Everything above a robot's waist stands on this part, which links the waist reducer's output to the shoulder casting. The output is 90 mm across, stands 4 mm above the reducer's 120 mm housing and has twelve M5 threads on a 72 mm circle. The shoulder's floor has an 84 mm H7 bore, 12 mm deep and open to the inside, where a driver reaches down; round it are twelve M5 threads on 105 mm, in a seat 123 mm wide, which lies 10 mm above the output's face. A cable pipe with a neck of 31.07 mm is to be held on the axis. In hard braking it passes 300 N m of torque and 400 N m of tilt. It stays in view and gets splashed with coolant. The yearly need is 1,500.

Tilt is the worst load: 400 N m pulls the hardest-loaded screw on the 72 mm circle with 4 x 400 / (12 x 0.072) = 1.9 kN. An M5 of class 12.9 is tightened to about 8 kN here, well inside its limit. Twelve of them also hold 12 x 8 x 0.15 x 36 = 518 N m by friction, so the 300 N m of torque needs no dowels.

The flange is turned from C45 and left bright, so it must be kept oiled against coolant. It is 120 mm wide, flush with the reducer's housing. A 90 mm recess, 3 mm deep, centres it on the output, and an 83.96 mm spigot centres the shoulder.

The outer twelve screws go in first, from below, with heads sunk 6 mm. The inner twelve follow from above, through the shoulder's bore, and bear on the spigot. The outer ones are M5 x 20: they pass through 7 mm of flange and fill the 12 mm floor of the shoulder, whose cast aluminium asks about 10 mm. The inner ones are M5 x 25: they pass through 14 mm and reach 11 mm into the steel output, which asks about 5 mm. A 31 mm bore holds the pipe by a press fit.

CAD program (build123d, mm):

```python
"""Waist flange."""

import math
from collections import namedtuple
from build123d import *

DOWN = (0, 0, -1)
STOCK = 2  # a pocket's tool starts twice this far outside its face
LEAD_IN = 0.5
PLAY = 0.04  # off a pilot's diameter
PITCH = {3: 0.5, 4: 0.7, 5: 0.8, 6: 1, 8: 1.25, 10: 1.5}
CLEARANCE = {3: 3.4, 4: 4.5, 5: 5.5, 6: 6.6, 8: 9, 10: 11}
COUNTERBORE = {3: 6, 4: 7.5, 5: 9.5}
Holes = namedtuple("Holes", "spots out d depth kind cored fine", defaults=["drill", 0, 0])


def thread_pitch(holes):
    return holes.fine or PITCH.get(holes.d, 0)


def ring(pcd, count, start=0, centre=(0, 0)):
    turns = [math.radians(start + 360 * k / count) for k in range(count)]
    return [(centre[0] + pcd / 2 * math.cos(t), centre[1] + pcd / 2 * math.sin(t)) for t in turns]


def at_z(z, points=((0, 0),)):
    return [(x, y, z) for x, y in points]


def cut_holes(table):
    """Cuts a table of holes into the part that is being built."""
    for h in table.values():
        r, over = h.d / 2, 2 * STOCK if h.kind in ("pocket", "bore") else 0
        side = [(r, over), (r, -h.depth)]
        if h.kind == "tap":
            core = r - thread_pitch(h) / 2
            side += [(core, -h.depth), (core, -h.depth - 3 * thread_pitch(h))]
        if h.kind == "bore":
            side = [(r + LEAD_IN, 0), (r, -LEAD_IN), (r, -h.depth)]
        section = Face(Wire.make_polygon([(x, 0, z) for x, z in [(0, side[0][1]), *side, (0, side[-1][1])]]))
        tool = Solid.revolve(section, 360, Axis.Z)
        add([Plane(spot, z_dir=h.out).location * tool for spot in h.spots], mode=Mode.SUBTRACT)


def stepped(outside, inside=(), lead=LEAD_IN):
    """Half section of a turned piece from its steps (diameter, from, to), lowest first, with every outer corner chamfered."""
    points = [(d / 2, z) for d, z0, z1 in outside for z in (z0, z1)]
    points += [(d / 2, z) for d, z0, z1 in reversed(inside or [(0, outside[0][1], outside[-1][2])]) for z in (z1, z0)]
    profile = []
    for a, b, c in zip(points[-1:] + points, points, points[1:] + points[:1]):
        convex = (b[0] - a[0]) * (c[1] - b[1]) > (b[1] - a[1]) * (c[0] - b[0])
        if lead and convex and b[0] and min(math.dist(a, b), math.dist(b, c)) > 2.5 * lead:
            profile += [tuple(u + (v - u) * lead / math.dist(b, end) for u, v in zip(b, end)) for end in (a, c)]
        else:
            profile.append(b)
    return profile


Hollow = namedtuple("Hollow", "size ratio torque od flange pcd screw body top depth face bore shaft out_d out_pcd out_count out_screw in_d in_pcd in_screw mount grams")
REDUCER = {
    "J1": Hollow(32, 100, 137, 144, 19, 132, 5, 115, 120, 26.5, 34, 36, 44, 90, 72, 12, 5, 54, 45, 4, "Main", (3200, 950, 400)),
    "J2": Hollow(32, 100, 137, 130, 12, 121, 4, 112, 112, 39.5, 21, 36, 44, 90, 72, 12, 5, 54, 45, 4, "Main", (2880, 560, 400)),
    "J3": Hollow(20, 100, 52, 90, 8, 82, 3, 73, 73, 25.5, 19, 21, 26, 62, 46, 8, 5, 34, 27.5, 3, "J3", (900, 276, 120)),
    "J4": Hollow(17, 50, 16, 82, 7, 74, 3, 64, 64, 28.5, 20, 19, 24, 54, 40, 8, 4, 32, 25.5, 3, "J4", (680, 200, 120)),
}
PILOT = 3
PIPE = {"J1": 32, "J2": 32, "J3": 19, "J4": 17}  # diameters of the cable pipes
PIPE_STEP = 1


def output_spots(joint, centre=(0, 0)):
    return ring(REDUCER[joint].out_pcd, REDUCER[joint].out_count, 0, centre)


BASE_HEIGHT = 180
WAIST_RING, SHOULDER_FLOOR, WAIST_SPIGOT = 22, 246, 84
J1_SEAT = BASE_HEIGHT + WAIST_RING
WAIST_WEB = SHOULDER_FLOOR - J1_SEAT - REDUCER["J1"].face
WAIST_TOP = WAIST_WEB + 4
WAIST_SCREWS = ring(105, 12, 15)
WAIST_FLANGE_STEPS = [(120, -PILOT, WAIST_WEB), (WAIST_SPIGOT - PLAY, WAIST_WEB, WAIST_TOP)], [(REDUCER["J1"].out_d, -PILOT, 0), (PIPE["J1"] - PIPE_STEP, 0, WAIST_TOP)]
WAIST_FLANGE_HOLES = {
    "output": Holes(at_z(0, output_spots("J1")), DOWN, CLEARANCE[5], WAIST_TOP),
    "shoulder": Holes(at_z(-PILOT, WAIST_SCREWS), DOWN, CLEARANCE[5], PILOT + WAIST_WEB),
    "heads": Holes(at_z(-PILOT, WAIST_SCREWS), DOWN, COUNTERBORE[5], 6, "pocket"),
}
profile = stepped(*WAIST_FLANGE_STEPS)
table = WAIST_FLANGE_HOLES

with BuildPart() as piece:
    with BuildSketch(Plane.XZ):
        Polygon(*profile, align=None)
    revolve(axis=Axis.Z)
    cut_holes(table or {})

result = piece.part
```
